When a two-legged boxing robot falls on its head, something other than its switch and motors has to hit the floor. This part stands on top of the torso.

- Datum: underside of the torso floor, midway between front and back wall.
- The walls' inner faces are 66 mm apart, and their tops are at height 68, except for two lugs on the back wall. Each is 2 mm thick, with three holes for countersunk M2 x 4 screws at height 61, y = -16, 0 and 16.
- Shoulder motors fill the space between the walls up to height 65, staying at least 8 mm from either wall.
- The cover behind the back wall, with the main switch in it, rises to height 99.
- Load: 100 N downward in the middle of the top, without lasting bend.
- Mass counts, as the robot fights in a weight class.
- 300 a year.

A hoop from wall to wall protects the top with one strip of metal and two folds. I make it from 2 mm 5052-H32 sheet, laser-cut. Its top is at height 104, 5 mm above the cover, so in a fall straight on the head it touches the floor first.

The legs slide down inside the walls and are tapped for the three screws on each side. They spread to 61 mm wide at the foot and narrow to 21 mm at the top. Windows in the legs save weight.

The top is weakest beside its slot, which is 9 mm wide and leaves 12 mm of metal. With 100 N in the middle and the corners taken as hinges, the moment there is about 1.3 N m. On 12 x 2 mm that gives about 160 MPa, against a yield near 190. The real corners are stiff and lower it further.

CAD program (CadQuery, mm):

```python
"""Top guard."""

from math import acos, atan2, cos, hypot, pi, sin
import cadquery as cq

T = 2
M2 = 2
M25 = 2.5
CHEST_X = -37
BACK_X = 33
TORSO_H = 68
GUARD_BOLT_Z = 61
BOLT_ROW = (-16, 0, 16)
GUARD_H, GUARD_TOP_W, GUARD_W, GUARD_LUG_Y = 104, 21, 37, 26.5

flat, drop, half = (BACK_X - CHEST_X) / 2 - 3 * T, GUARD_H - 2 * T, GUARD_TOP_W / 2


def side():
    """The inner face of the upright sheet."""
    return cq.Workplane("YZ", origin=(flat + T, 0, 0))


def wrap(*discs):
    """The outline of a band drawn anticlockwise round discs (x, y, r): r = 0 is a corner."""
    spans = []
    for (x0, y0, r0), (x1, y1, r1) in zip(discs, discs[1:] + discs[:1]):
        spans.append(atan2(y1 - y0, x1 - x0) - acos((r0 - r1) / hypot(x1 - x0, y1 - y0)))
    outline = side()
    for k, (x, y, r) in enumerate(discs):
        before, turn = spans[k - 1], (spans[k] - spans[k - 1]) % (2 * pi)
        arc = [(x + r * cos(before + f * turn), y + r * sin(before + f * turn)) for f in (0, 0.5, 1)]
        outline = outline.lineTo(*arc[0]) if k else outline.moveTo(*arc[0])
        if r:
            outline = outline.threePointArc(arc[1], arc[2])
    return outline.close()


def even_wrap(*half):
    """The same for a shape that is symmetric about x = 0, from the discs of its right half, bottom to top."""
    return wrap(*half, *[(-x, y, r) for x, y, r in reversed(half) if x])


def pair(x, y):
    return [(-x, y), (x, y)]


guard = (
    even_wrap((GUARD_W / 2, TORSO_H, 0), (GUARD_W / 2 - 6.5, TORSO_H + 10, 6), (half, drop, 0))
    .extrude(T)
    .union(even_wrap((GUARD_LUG_Y, GUARD_BOLT_Z, 4), (GUARD_LUG_Y + 4, TORSO_H, 0)).extrude(T))
    .union(side().pushPoints(pair(GUARD_LUG_Y, TORSO_H)).slot2D(14, 8, 90).extrude(T))
)
window = (
    side()
    .center(0, TORSO_H + 5)
    .sketch()
    .rect(21, 8)
    .vertices()
    .fillet(1)
    .finalize()
    .extrude(T)
)
pane = wrap((2.5, TORSO_H + 14, 1), (9.5, TORSO_H + 14, 1), (4, TORSO_H + 24, 2.5)).extrude(T)
guard = (
    guard
    .cut(side().pushPoints(pair(GUARD_LUG_Y, TORSO_H + 3)).circle(M25 / 2 + 0.1).extrude(T))
    .cut(window)
    .cut(pane)
    .cut(pane.mirror("XZ"))
    .cut(side().pushPoints([(y, GUARD_BOLT_Z) for y in BOLT_ROW]).circle(M2 / 2).extrude(T))
)

fold = (
    cq.Workplane("XY", origin=(flat, 0, drop))
    .moveTo(1.5 * T, 0)
    .rect(T, GUARD_TOP_W)
    .revolve(90, (0, 0, 0), (0, -1, 0))
)
guard = guard.union(fold)
guard = guard.union(guard.mirror("YZ"))

top = (
    cq.Workplane("XY", origin=(0, 0, GUARD_H - T))
    .rect(2 * flat, GUARD_TOP_W)
    .moveTo(-11, 0)
    .slot2D(18, 9)
    .extrude(T)
)

result = guard.union(top)
```
